Under the valve body of a pool cleaner, this part carries the soft foot and is the axle for the turning skirt. Datum: the foot's centre on the floor.

- Body flange above: underside at z = 27, 131 mm across. Pilots for 3.5 × 16 screws at x = ±34, y = -20 and 24. Dowels, 4 mm across and 2.4 long, at x = ±46, y = -17.
- Skirt hub: bore 116.5, 3.1 thick, from z = 23.1; it must turn freely and come off downwards by hand.
- Foot pad: a soft ring that grips a rim 125 across, from z = 17.6 to 20. Below that, stay within 110 across and 8 mm or more off the floor.
- House two steel slugs, 20 × 14 mm, their edges chamfered 1 mm, at x = ±41, y = 2.
- Leave an opening 55 wide, from y = -38 to 47, for valve parts.
- Screw heads are closed by plugs 9 mm across and 6 long.
- Up to 40 N on the foot; pool water. Quantity: 50,000 yearly.

One moulding can be axle, foot mount and ballast box if everything draws straight up or down. I part the mould at the brim and use ASA, stiff and steady in pool water.

The neck is 115 mm across, which leaves the skirt 1.5 mm of play on the diameter. The brim of 125 holds the pad, and the skirt's soft hub stretches over it. The floor is 2.4 mm thick and lies against the flange, with the 55 × 85 mm hatch cut through it.

Each slug sits in a pocket 20.3 mm across and 14.4 deep, open upwards, so the body's flange shuts it in and no steel can reach the liner. The pocket walls are 2 mm thick and rounded at the root.

The four screws pass the floor at the bottom of wells. A groove in each well takes the plug's barb. It alone does not draw straight: it is 0.15 mm deep a side and must spring off its core, which stretches the well's lip by 0.15 / 4.47 = 3.4%. That is much for ASA, so the first shots must show lips without cracks. The lip can stretch only when it is clear of the steel round the well, which is 24.6 - 15 = 9.6 mm deep. So the mould ejects in two stages: the well's core first travels 10 mm with the part, then stops while the part is pushed off it. The screws lie off centre in y, so the cover fits one way only. The dowel holes have 0.2 mm of play a side.

The model, in CadQuery:

```python
"""Bottom cover. Screwed under the flange for good: the skirt turns on its neck, and the foot pad grips its brim"""

import math
import cadquery as cq

DRAFT, FIT_DRAFT = 0.7, 0.55  # on faces that steel draws along, and on those that fit
RUN_GAP = 0.15
FLANGE_Z = 27
COVER_T, NECK_D, BRIM_D, BRIM_Z = 2.4, 115, 125, 17.6
HATCH_W, HATCH_FROM, HATCH_TO = 55, -38, 47  # baffle and flapper come out through it
DOWEL_D, DOWEL_PLAY, DOWELS = 4, 0.2, [(46, -17), (-46, -17)]
SCREW_X, SCREW_YS = 34, (-20, 24)  # off centre, so that the cover fits one way only
CLEAR_D = 4
PLUG_D = 9
PLUG_H = 6
PLUG_Z = 15
PLUG_BARB = 0.15
PLUG_BARB_AT = 3
FOOT_WEIGHT_D = 20
FOOT_WEIGHT_L = 14
FOOT_WEIGHT_X = 41
POCKET_WALL, POCKET_FILLET, POCKET_ROOM = 2, 1, 0.4
FOOT_SCREWS = [(side * SCREW_X, y) for side in (1, -1) for y in SCREW_YS]
COVER_Z = FLANGE_Z - COVER_T
POCKET_R, POCKET_DEPTH = FOOT_WEIGHT_D / 2 + RUN_GAP, FOOT_WEIGHT_L + POCKET_ROOM
FOOT_WEIGHTS = [(side * FOOT_WEIGHT_X, sum(SCREW_YS) / 2, FLANGE_Z - POCKET_DEPTH) for side in (1, -1)]


def tan(angle):
    return math.tan(math.radians(angle))


SLOPE, FIT_SLOPE = tan(DRAFT), tan(FIT_DRAFT)


def turned(*outline):
    """A round body from its outline in radius and height."""
    return cq.Workplane("XZ").polyline(outline).close().revolve(360, (0, 0, 0), (0, 1, 0))


def barbed(r, z):
    """A plug's side, or its well's, from z upward."""
    barb = z + PLUG_BARB_AT
    return [(r, z), (r - PLUG_BARB_AT * FIT_SLOPE, barb), (r + PLUG_BARB - PLUG_BARB_AT * FIT_SLOPE, barb + 0.3), (r - 0.05, barb + 2), (r - 0.4, z + PLUG_H)]


def screw_well():
    r = PLUG_D / 2
    return turned((0, PLUG_Z), *barbed(r, PLUG_Z), (r - 0.5, COVER_Z), (CLEAR_D / 2, COVER_Z), (CLEAR_D / 2 - 0.05, FLANGE_Z), (0, FLANGE_Z))


def weight_pocket():
    top = POCKET_R + POCKET_DEPTH * SLOPE
    return (
        turned((0, 0), (POCKET_R, 0), (top, POCKET_DEPTH - 0.5), (top + 0.5, POCKET_DEPTH), (0, POCKET_DEPTH))
        .edges("<Z")
        .fillet(POCKET_FILLET)
    )


def weight_boss():
    """The wall round a pocket, with its root in the cover's floor"""
    r, height = POCKET_R + POCKET_WALL, POCKET_DEPTH - COVER_T
    root = r + height * SLOPE
    brim = root + POCKET_FILLET + 0.05
    return (
        turned((0, -POCKET_WALL), (r, -POCKET_WALL), (root, height), (brim, height), (brim, height + 1), (0, height + 1))
        .edges(cq.selectors.RadiusNthSelector(1))  # the root
        .fillet(POCKET_FILLET)
        .edges("<Z")
        .fillet(POCKET_FILLET + POCKET_WALL)
    )


neck, brim, well = NECK_D / 2, BRIM_D / 2, PLUG_D / 2 + 1.8
cover = turned((0, COVER_Z), (neck - COVER_T, COVER_Z), (neck - COVER_T + 0.15, BRIM_Z), (brim - 1, BRIM_Z), (brim, BRIM_Z + 1), (brim, BRIM_Z + COVER_T),
               (neck + 0.1, BRIM_Z + COVER_T), (neck, FLANGE_Z - 0.5), (neck - 0.5, FLANGE_Z), (0, FLANGE_Z))
openings = (
    cq.Workplane("XY", origin=(0, 0, COVER_Z))
    .moveTo(0, (HATCH_FROM + HATCH_TO) / 2)
    .rect(HATCH_W, HATCH_TO - HATCH_FROM)
    .pushPoints(DOWELS)
    .circle(DOWEL_D / 2 + DOWEL_PLAY)
    .extrude(COVER_T)
)
cover = cover.cut(openings)

screw_boss = turned((0, PLUG_Z), (well - 0.2, PLUG_Z), (well, COVER_Z), (0, COVER_Z))
for x, y in FOOT_SCREWS:
    cover = cover.union(screw_boss.translate((x, y, 0))).cut(screw_well().translate((x, y, 0)))
for place in FOOT_WEIGHTS:
    cover = cover.union(weight_boss().translate(place)).cut(weight_pocket().translate(place))

result = cover
```
